- Holds two small ball bearings apart in a brass tube, and keeps them in it when the rotor is pulled.
- Datum: the tube's middle; the open end is outward.
- Tube bore 5.02, with a groove Ø5.7 from 4.3 to 5.6.
- Bearings lie at 1.4 to 3.9 and 6.9 to 9.4. Their outer rings are 4.2 inside and 5.0 outside; the inner rings, 2.9 across, turn and mustn't be touched. Shields sit 0.2 below the faces.
- A 2 mm shaft turns through the middle.
- Already on the shaft between the bearings, it goes in from the open end by a finger's push.
- Squeezed by 2.6 N all its life; a pull outward of 10 N at most, shared with retaining compound.
- 0 to 60 °C, V-0 if plastic; 600,000 a year.

A sleeve that snaps in does both jobs, so it has to flex: PA6 V0, injection moulded.

It is 3.0 mm long, the distance between the bearings. At 4.95 outside and 3.7 inside it bears on the outer rings and stays 0.4 mm clear of the inner ones.

Two barbs stand out to Ø5.62 and catch the groove's edge by 0.3 mm a side. They sit on either side of a 1.4 mm slit, where the sleeve folds inward most easily. A ramp 0.8 mm long on their leading side lets a finger push them through the bore. Their catching faces are square and lie 0.1 mm inside the groove's end, so they are free to spring out.

If the barbs took the whole 10 N, they would press on about 1.1 mm², or 9 MPa. Both are on one side, so a pull also tilts the sleeve; that needs a test.

The model, in FreeCAD:

```python
"""Bearing spacer. A slit sleeve between the outer rings. A clip on the rotor's shaft keeps the rotor in its bearings, and these barbs keep both in the tube."""

import FreeCAD as App
import Part
from FreeCAD import Vector

DEPTH = 32
BEARING_W = 2.5
BEARING_Z = (1.4, 6.9)
SPACER_D, SPACER_BORE, SPACER_SLIT = 4.95, 3.7, 1.4
BARB_D, BARB_Z, BARB_L, BARB_ANGLE, BARB_ARC = 5.62, 5.5, 1.1, 50, 40  # two barbs beside the slit catch by 0.3
FACE_Z = DEPTH / 2


def ring(outer_d, inner_d, z0, z1):
    outer = Part.makeCylinder(outer_d / 2, z1 - z0, Vector(0, 0, z0))
    return outer.cut(Part.makeCylinder(inner_d / 2, z1 - z0, Vector(0, 0, z0)))


def sector(profile, angle, arc):
    """Part of a solid of revolution, arc degrees wide about the given angle."""
    points = [Vector(x, 0, z) for x, z in profile]
    face = Part.Face(Part.makePolygon(points + points[:1]))
    solid = face.revolve(Vector(0, 0, 0), Vector(0, 0, 1), arc)
    return solid.rotated(Vector(0, 0, 0), Vector(0, 0, 1), angle - arc / 2)


wall, tip = SPACER_D / 2 - 0.1, BARB_D / 2
barb = [(wall, BARB_Z - BARB_L), (SPACER_D / 2, BARB_Z - BARB_L), (tip, BARB_Z - 0.3), (tip, BARB_Z), (wall, BARB_Z)]
slit = Part.makeBox(SPACER_D, SPACER_SLIT, FACE_Z, Vector(0, -SPACER_SLIT / 2, 0))

result = (
    ring(SPACER_D, SPACER_BORE, BEARING_Z[0] + BEARING_W, BEARING_Z[1])
    .fuse(sector(barb, BARB_ANGLE, BARB_ARC))
    .fuse(sector(barb, -BARB_ANGLE, BARB_ARC))
    .cut(slit)
    .removeSplitter()
)
Part.show(result)
```
